We need a rear closure for a tier of two locker compartments in a delivery robot, 600 pieces a year.

Measure from the bottom centre, x across, z up. Decks lie at z = 0 and 364. In front of the sheet are the flanges it is welded to: side walls at x = ±181 to ±208, and a central partition at x = 0 to 18. The welding fixture has pins for 3.2 mm holes at (±198, 22 and 342) and (11, 60 and 304).

Two 8 mm release tubes come through at (±16.5, 182) and are bonded in. Long drivers must reach M4 hinge screws from behind at x = ±198, z = 49, 65, 299 and 315; their heads are 7 mm across.

Cable saddles are stuck to the rear face near x = 0. When the robot brakes in reverse, 5 kg in a compartment leans on the sheet with about 12 N.

The walls and partition already bring flanges, so this piece needs no folds. It is a flat 1.5 mm sheet of 5052-H32, laser cut, spot welded to the flanges and coated with them. Once welded it also keeps the box square, and 12 N is no load for it.

Its width of 416 mm ends flush with the side walls' flanges. Its height of 363 mm leaves 0.5 mm at each deck, so the folded walls carry the deck and not this edge. The corners are rounded to R3.

Pilot holes of 3.2 mm place it on the fixture's pins. Eight holes of 9 mm let the hinge screws and their driver pass, so a door can be taken off later without opening the box. The release tubes get 8.2 mm holes, which leaves 0.1 mm all round for adhesive. The rest stays plain, for the cable saddles.

CAD program (build123d, mm):

```python
"""Bay back."""

from build123d import *

SHEET = 1.5
SIDES = (-1, 1)
ACCESS_HOLE = 9
PILOT_HOLE = 3.2
TIER_H = 364
BAY_W = 181
WALL_FLANGE = 27
WALL_PILOT_Z = (22, TIER_H - 22)
PARTITION_PILOTS = [(11, 60), (11, TIER_H - 60)]
FRONT_BAR_X = 198
MULLION_W = 50
HINGE_Z = 125
FORK_SCREW_Z = 8
LATCH_T = 14
LATCH_X = MULLION_W / 2 - SHEET - LATCH_T / 2
RELEASE_HOLE = 8.2
RELEASES = [(s * LATCH_X, TIER_H / 2) for s in SIDES]  # a tube leads a rod from behind, past the load, to each door latch's release


def discs(points, d, plane=Plane.XY):
    with BuildSketch(plane) as sketch:
        with Locations(*points):
            Circle(d / 2)
    return sketch.sketch


def pads(points, w, h, r=0, plane=Plane.XY):
    with BuildSketch(plane) as sketch:
        with Locations(*points):
            RectangleRounded(w, h, r) if r else Rectangle(w, h)
    return sketch.sketch


FORK_SCREW_HEIGHTS = [TIER_H / 2 + h * HINGE_Z + s * FORK_SCREW_Z for h in SIDES for s in SIDES]

with BuildPart() as part:
    extrude(pads([(0, TIER_H / 2)], 2 * (BAY_W + WALL_FLANGE), TIER_H - 1, 3, Plane.XZ), -SHEET)
    extrude(discs([(s * FRONT_BAR_X, z) for s in SIDES for z in FORK_SCREW_HEIGHTS], ACCESS_HOLE, Plane.XZ), -SHEET, mode=Mode.SUBTRACT)
    extrude(discs([(s * FRONT_BAR_X, z) for s in SIDES for z in WALL_PILOT_Z] + PARTITION_PILOTS, PILOT_HOLE, Plane.XZ), -SHEET, mode=Mode.SUBTRACT)
    extrude(discs(RELEASES, RELEASE_HOLE, Plane.XZ), -SHEET, mode=Mode.SUBTRACT)

result = part.part
```
